- Trims the waste between a left and a right bracket out of mild steel strip, 1.2 mm thick, 250 N/mm2 in shear.
- Outline of the cut, from the die's exit end and the strip's centreline, mirrored about that line, with 1 mm corners: (733,2) (724,3) (720,10) (720,28) (712,28) (699,40) (690,40) (690,34) (682,34) (682,27) (688,22) (688,3) (679,2).
- It stands on a hardened backing plate, z=0. A punch plate, z=0 to 28, locates it. A moving stripper guides it nearer the strip.
- At the bottom of the stroke the strip's far face is at z=63.2. The punch goes 1.8 mm further.
- If it chips, it must come out alone toward the strip, with all plates in place. The parts behind the backing plate can have access holes.
- Stripping pulls with a tenth of the cutting force.
- Life: a million strokes, sharpened every 100,000.
- One a year.

A punch that has to leave through the stripper can have no head or foot wider than its cutting edge. This one therefore keeps a single section over its whole 65 mm, and sharpening the end does not change the outline.

The edge is about 260 mm long, so cutting takes 260 x 1.2 x 250 = 78 kN. Round the screw holes the foot bears on about 2,320 mm2, at 34 MPa, so it can rest directly on the backing plate. The weak places are the narrow tongues on the centreline, only 4 mm wide at their ends. They run the full length of the punch, so they have support right down to the foot.

Two M8 threads, 16 mm deep in the foot, take screws from behind. Each holds about 3.9 kN of stripping pull. They sit at y=±14, in the 32 mm wide body.

D2 tool steel gives a hard, wear-resistant edge. The blank is faced and tapped while soft, then hardened, ground to length and wire-cut to its outline.

The part in build123d (millimetres):

```python
"""Centre punch."""

from typing import NamedTuple
from build123d import *

FRONT, REAR = -1, 1
UP = (Align.CENTER, Align.CENTER, Align.MIN)


def on(side, points):
    """Places or corners of the rear side, put on the given side."""
    return [(x, side * y, *radius) for x, y, *radius in points]


def both(*points):
    return on(FRONT, points) + on(REAR, points)


def symmetric(half):
    return half + on(FRONT, half)[::-1]


def rectangle(x0, x1, y0, y1):
    return [(x0, y0), (x1, y0), (x1, y1), (x0, y1)]


def rounded(corners, radius):
    """Corners as (x, y, radius); those that name a radius keep it."""
    return [(*corner, radius)[:3] for corner in corners]


STRIP_T, STRIP_W, PITCH = 1.2, 232, 64.5  # thickness and width
TRAVEL = 14
RESERVE = 4  # left behind the strippers at the bottom of the stroke, for sharpening, thick strip or a slug
GAP = TRAVEL + RESERVE
PUNCH_ENTRY = 1.8  # into the lower die
SHOE_T = 45
EDGE = 1
CUT_X = (573, 894)
RISER_T, BACKING_T, PUNCH_PLATE_T = 31, 12, 28  # division of the stacks
STRIPPER_T, PAD_T = 31, 30
FORM_BACKING_Z = SHOE_T
FORM_PLATE_Z = FORM_BACKING_Z + BACKING_T
FORM_PUNCH_Z = FORM_PLATE_Z + PUNCH_PLATE_T
CARRIER_Z = FORM_PUNCH_Z + GAP
PAD_Z = CARRIER_Z + STRIPPER_T
CUT_BACKING_Z = SHOE_T + RISER_T
CUT_PLATE_Z = CUT_BACKING_Z + BACKING_T
FACE_Z = PAD_Z + PAD_T
WORK_Z = FACE_Z - TRAVEL  # the strip's near face at the bottom of the stroke
TIP_Z = WORK_Z + (STRIP_T + PUNCH_ENTRY)


class Trim(NamedTuple):
    """A cutting punch: it stands on the backing plate and is screwed from behind."""
    corners: list
    screws: list
    m: int = 8
    base: float = CUT_PLATE_Z
    heel: tuple = ()  # a band beside the strip, from y to y, that enters the die first and takes the side thrust
    vented: bool = False  # the first screw's hole runs on to the face, and breaks the oil film under the slug


TRIM_R, HEEL_H, HEEL_Y, VENT_L = 1, 4, STRIP_W / 2 + 2, 40
NOTCH_X, NOTCH_Y, NOTCH_L = 843, (-124, -105), PITCH + 0.1  # the side notch lets the strip feed one pitch; the pilots draw back the rest
SLOT_CORNERS = [(752, 53), (783, 53), (783, 65), (760, 65), (760, 75), (765, 80), (760, 85), (752, 77)]
END_CORNERS = [(44, 39), (53, 39), (67, 26), (75, 26), (75, 33), (80, 37), (80, 43), (75, 47), (75, 56), (44, 56)]
SLOT_SCREW, END_SCREW = [(768, 59)], [(66, 46)]
TRIMS = {
    "Centre punch": Trim(symmetric([(733, 2), (724, 3), (720, 10), (720, 28), (712, 28), (699, 40), (690, 40), (690, 34),
                                    (682, 34), (682, 27), (688, 22), (688, 3), (679, 2)]), both((704, 14))),
    "Pitch punch": Trim(rectangle(NOTCH_X - NOTCH_L, NOTCH_X, *NOTCH_Y), [(794, -114), (827, -114)], heel=(NOTCH_Y[0], -HEEL_Y)),
    "Front wing punch": Trim([(622, -118), (676, -118), (676, -106), (669, -104), (667, -93), (658, -89), (658, -77),
                              (630, -77), (630, -83), (637, -85), (637, -93), (622, -106)], [(648, -90), (648, -109)], vented=True),
    "Rear wing punch": Trim([(620, 124), (620, 107), (637, 93), (637, 85), (630, 83), (630, 77), (658, 77), (658, 89),
                             (667, 93), (669, 104), (689, 106), (689, 124)], [(650, 101), (672, 115)], heel=(HEEL_Y, 124), vented=True),
    "Front slot punch": Trim(on(FRONT, SLOT_CORNERS), on(FRONT, SLOT_SCREW), 6),
    "Rear slot punch": Trim(SLOT_CORNERS, SLOT_SCREW, 6),
    "Parting punch": Trim(rounded([(126, -24), (180, -24), (180, 24), (135, 24), (126, 15)], 4), [(136, -4), (170, 4)],
                          base=FORM_PLATE_Z, vented=True),
    "Front end punch": Trim(on(FRONT, END_CORNERS), on(FRONT, END_SCREW), base=FORM_PLATE_Z),
    "Rear end punch": Trim(END_CORNERS, END_SCREW, base=FORM_PLATE_Z),
}
THREAD_PITCH = {4: 0.7, 6: 1, 8: 1.25, 10: 1.5, 12: 1.75, 16: 2}
TAP_DRILL = {4: 3.3, 6: 5, 8: 6.8, 10: 8.5, 12: 10.2, 16: 14}


class Holes(NamedTuple):
    """One row of a hole chart."""
    kind: str  # jig (drilled first of all), drill, flat (flat-bottomed), tap, ream, and last wire, sink (both spark-eroded) or grind
    d: float
    at: list
    depth: float = 0  # 0: through
    back: bool = False  # measured from the back


def tapped(m, at, depth, back=False, vented=False):
    return [Holes("drill", TAP_DRILL[m], at, 0 if vented else depth + 3 * THREAD_PITCH[m], back), Holes("tap", m, at, depth, back)]


def trim_holes(trim):
    vent = [Holes("drill", TAP_DRILL[trim.m], trim.screws[:1], *end) for end in ((VENT_L, False), (TIP_Z - trim.base - VENT_L + 1, True))]
    return tapped(trim.m, trim.screws, 16, back=True) + vent * trim.vented


def outline(corners, gap=0):
    """A polygon with a radius at each corner, grown by a gap."""
    with BuildSketch() as sketch:
        turning = sum(a[0] * b[1] - a[1] * b[0] for a, b in zip(corners, corners[1:] + corners[:1]))
        Polygon(*[corner[:2] for corner in (corners if turning > 0 else corners[::-1])], align=None)
        for x, y, radius in corners:
            fillet(sketch.vertices().sort_by_distance((x, y, 0))[0], radius)
        if gap:
            offset(amount=gap)
    return sketch.sketch


def plate(shape, thickness, chart, openings=(), edge=EDGE):
    """A plate with chamfered rims, the holes of its chart, and shaped openings (corners, gap)."""
    with BuildPart() as piece:
        extrude(shape, thickness, dir=(0, 0, 1))
        if edge:
            chamfer(piece.edges().filter_by(Plane.XY), edge)
        for row in chart:
            depth = row.depth or thickness
            with Locations(*[(x, y, 0 if row.back else thickness - depth) for x, y in row.at]):
                Cylinder(row.d / 2, depth, align=UP, mode=Mode.SUBTRACT)
        for corners, gap in openings:
            extrude(outline(corners, gap), thickness, dir=(0, 0, 1), mode=Mode.SUBTRACT)
    return piece.part


trim = TRIMS['Centre punch']

shape, length = outline(rounded(trim.corners, TRIM_R)), TIP_Z - trim.base
with BuildPart() as punch:
    add(plate(shape, length, trim_holes(trim), edge=0))
    if trim.heel:
        with BuildSketch(Plane.XY.offset(length)):
            add(shape)
            Polygon(*rectangle(*CUT_X, *trim.heel), align=None, mode=Mode.INTERSECT)
        extrude(amount=HEEL_H)

result = punch.part
```
